Under every foot of a robot track, something must stand between steel and concrete. Take the tip of the M20 levelling screw as datum. It presses straight down with up to 7 kN, and has to be turned under load while the track is levelled. An M16 anchor rises from the floor 125 mm away, along the track. Once the track is level, a stack of shims 75 mm square is pushed in at the anchor's place. Only then is the anchor set, through the shims, and it clamps the foot down on them.

The foot's underside is 36 mm above the floor, and the shims need part of that height. Kitchen floors are wet and are mopped daily. We need 3,200 a year.

On bare concrete, 7 kN under a 20 mm screw would be 22 MPa, enough to crumble a poor floor while the screw turns. A plain steel plate cures that. Over all of its 130 x 290 mm the mean would be 0.19 MPa, but a plate this thin doesn't press evenly on concrete. Counting only the 45 mm circle that a 45 degree spread through 12.7 mm reaches, the floor bears about 4.3 MPa, a fifth of what the bare screw brings.

One plate serves screw and anchor together, so the anchor, once set, also keeps it from creeping. The screw's tip lands 85 mm from one end and the anchor stands 80 mm from the other, and the 75 mm shims lie wholly on steel. The anchor passes through a 17.5 mm hole.

I choose 12.7 mm of S235: stiff enough to spread the load, and it leaves over 23 mm for shims. The plate is laser-cut with 6 mm corners, tumbled, and painted against the wet. The screw needs no socket, since it must be free to find its own spot.

The model, in CadQuery:

```python
"""Floor pad.

The origin is on the floor, under the plate's middle; y runs along the track, and z up. The levelling screw's tip stands at (0, -60, 12.7).
ANCHOR_AT counts from the track's middle line, so only its second number is used here.
"""

import cadquery as cq

CLEARANCE = {3: 3.4, 4: 4.5, 5: 5.5, 6: 6.6, 8: 9, 10: 11, 12: 13.5, 16: 17.5}

ANCHOR_AT = (340, 65)
PAD_SIZE, PAD_T = (130, 290, 6), 12.7

width, length, radius = PAD_SIZE

result = (
    cq.Workplane("XY")
    .box(width, length, PAD_T, centered=(True, True, False))
    .edges("|Z")
    .fillet(radius)
    .faces(">Z")
    .workplane(origin=(0, 0, PAD_T))
    .pushPoints([(0, ANCHOR_AT[1])])
    .hole(CLEARANCE[16])
)
```
